In the largest joints of a robot arm, this piece carries up to 330 Nm from the reducer to the next link, and 10 are needed a year. Taking the link's end face as z 0, the link is a neck of 144 mm with a 128 mm bore, 13.5 mm deep, six radial M5 screws 7 mm below the face and, midway between two of them, a 3.05 mm hole at radius 68, 4.5 mm deep, for a 3 mm dowel that this piece holds; the turning reducer face lies at z 14, with six M8 threads and, midway between two of them, a 3 mm dowel, all on a 62 mm circle, and a 37 mm bore that holds a ball bearing from z 20, whose inner ring, 28.8 mm across, spins freely. The fixed housing begins at z 6, a lip seal runs on a 127 mm surface from z 7 to 13, and a cable tube of 13 mm is held on the axis.

Two bores, a seal and a tube must all share one axis, so this is a turned part. I use 6061 aluminium for a light arm, turned in two set-ups, then drilled, reamed and tapped. Left bare, it is too soft for the seal: grit under the lip would wear a groove, and the joint would leak. So the 127 mm surface is hard-anodised, about 0.03 mm thick, and then polished, with the threads and the other fits masked. Half of the layer grows outward, which adds about 0.03 mm to the diameter, and the lip takes that up.

A ring 13 mm deep plugs into the link's bore, and its 9 mm wall holds the radial threads. At 330 Nm each M5 screw carries 330 / 0.064 / 6 = 860 N, about 60 MPa in shear. A flange 5 mm thick covers the neck and stays 1 mm from the housing.

A web 10 mm thick bolts to the reducer from inside the ring. Each M8 screw must hold 1.8 kN by friction. The dowels fix the angle.

A boss of 36.9 mm centres in the reducer's bore and ends at the bearing's outer ring. Its end is recessed to 32 mm, so it never touches the spinning inner ring. The tube is bonded in the 13.05 mm bore along 14 mm.

The model, in FreeCAD:

```python
"""Large output flange."""

import math
import FreeCAD as App
import Part
from FreeCAD import Vector

UP = Vector(0, 0, 1)
CLEAR = {3: 3.4, 4: 4.5, 5: 5.5, 6: 6.6, 8: 9, 10: 11, 16: 17.5}
SLIP = 0.05  # play of a dowel in the piece that slips over it
BEARINGS = {"6004": (20, 27, 42, 12), "6805": (25, 28.8, 37, 7), "6804": (20, 23.8, 32, 7), "6803": (17, 19.9, 26, 5)}  # bore, inner ring, outside, width
neck = 144
spigot = 128
depth = 13
radial = 5
flange = 138
output_pcd = 62
output_bolt = 8
bearing = "6805"
MOUTH_Z = 6
WEB_Z = 4
HUB_Z = 14
BEARING_Z = 20
SEAL_W = 6
SLEEVE_D = 13
DOWEL_D = 3
race = BEARINGS[bearing][2]
mouth = flange + 1
dowel = ((spigot + neck) / 4, 0)


def circle_of(pcd, count, start=0):
    return [(pcd / 2 * math.cos(a), pcd / 2 * math.sin(a)) for a in (math.radians(start + 360 * k / count) for k in range(count))]


def spokes(count=6):
    """The directions of the radial screws at a spigot."""
    return [Vector(x, y, 0) for x, y in circle_of(2, count, 90)]


def turned(profile):
    """Revolves corners (r, z) about the z axis."""
    points = [Vector(r, 0, z) for r, z in profile]
    face = Part.Face(Part.makePolygon(points + points[:1]))
    return face.revolve(Vector(0, 0, 0), UP, 360)


def pegs(d, points, way, length):
    return [Part.makeCylinder(d / 2, length, p, way) for p in points]


def level(points, z):
    return [Vector(x, y, z) for x, y in points]


def spigot_threads():
    holes = []
    for way in spokes():
        holes += pegs(radial, [way * (spigot / 2 - 10) + Vector(0, 0, -(depth + 1) / 2)], way, 10)
    return holes


hub, bore = mouth / 2 - SEAL_W, (SLEEVE_D + SLIP) / 2  # the seal runs on the hub, which is hard-anodised and polished
r = spigot / 2 - 0.05
part = turned([
    # the spigot below z = 0, from its bore outward
    (spigot / 2 - 9, -depth), (r - 0.5, -depth), (r, 0.5 - depth), (r, 0),
    (neck / 2, 0), (neck / 2, MOUTH_Z - 1), (hub, MOUTH_Z - 1), (hub, HUB_Z - 0.5), (hub - 0.5, HUB_Z),
    (race / 2 - 0.05, HUB_Z), (race / 2 - 0.05, BEARING_Z), (race / 2 - 2.5, BEARING_Z),
    (race / 2 - 2.5, BEARING_Z - 2), (bore, BEARING_Z - 2), (bore, WEB_Z), (spigot / 2 - 9, WEB_Z),
])

holes = pegs(CLEAR[output_bolt], level(circle_of(output_pcd, 6), WEB_Z), UP, HUB_Z - WEB_Z)
holes += pegs(DOWEL_D + SLIP, level(circle_of(output_pcd, 1, 30), WEB_Z), UP, HUB_Z - WEB_Z)
holes += pegs(DOWEL_D, level([dowel], 0), UP, MOUTH_Z - 1)
holes += spigot_threads()

result = part.cut(holes)
Part.show(result)
```
